Two blue lamps light the eyes of a toy robot. This board carries them behind the face. Datum: the board's centre, seen from the front.

- Lamps: 5 mm across, at 6.2 mm to each side, leads 2.54 mm apart in a level row.
- A 1.7 mm screw passes through the centre and clamps the board between a 3.8 mm post in front and a pad behind.
- The pad is 19 × 6.6 mm, with two slots 6.6 × 3.8 mm centred 5.3 mm to each side for leads and wires.
- Supply: two 0.6 mm wires from behind, 6 V, about 9 mA in all.
- Each lamp needs its own resistor. Beyond the pad there is 1.3 mm of depth behind the board at mid-height, and less toward its long edges.
- Room: 27 mm wide at mid-height and 11 mm high, narrowing to 23.7 mm at top and bottom, where the visor curves in; 0.8 mm between pad and post.
- A knock on a lamp must not crack a joint.
- 200,000 a year.

The lamps stick out where a child can press them, so the board has to rest on its pad and keep fragile parts away from the bending. It is a 0.8 mm FR4 board, which fills the space between pad and post.

At 23.2 × 7 mm it overhangs the 19 mm pad by 2.1 mm at each end. Those free ends are for the resistors: they do not bend when a lamp is pushed, and there is depth behind them. The corners are rounded to 1 mm.

The central hole is 1.9 mm for the 1.7 mm screw. Four 0.9 mm holes take the lamp leads, at 4.93 and 7.47 mm from the centre on each side. The two 0.7 mm wire holes lie at 2.9 mm to one side, 1.8 mm apart. All six open into the pad's slots, so solder and clipped leads do not hold the board off its support.

CAD program (build123d, mm):

```python
"""Eye board."""

from build123d import *

SIDES = (1, -1)  # right, left
CLEAR_D = 1.9
EYE_X = 6.2
EYE_BOARD = (23.2, 7)
EYE_PADS = [(2.9, 0.9), (2.9, -0.9)]  # plus and minus
LEAD_PITCH = 2.54
LEAD_HOLE = 0.9
BOARD_T = 0.8
WIRE_HOLE = 0.7

with BuildPart() as board:
    with BuildSketch():
        RectangleRounded(*EYE_BOARD, 1)
    extrude(amount=BOARD_T)
    Hole(CLEAR_D / 2)
    with Locations(*[(s * EYE_X + t * LEAD_PITCH / 2, 0) for s in SIDES for t in SIDES]):
        Hole(LEAD_HOLE / 2)
    with Locations(*EYE_PADS):
        Hole(WIRE_HOLE / 2)

result = board.part
```
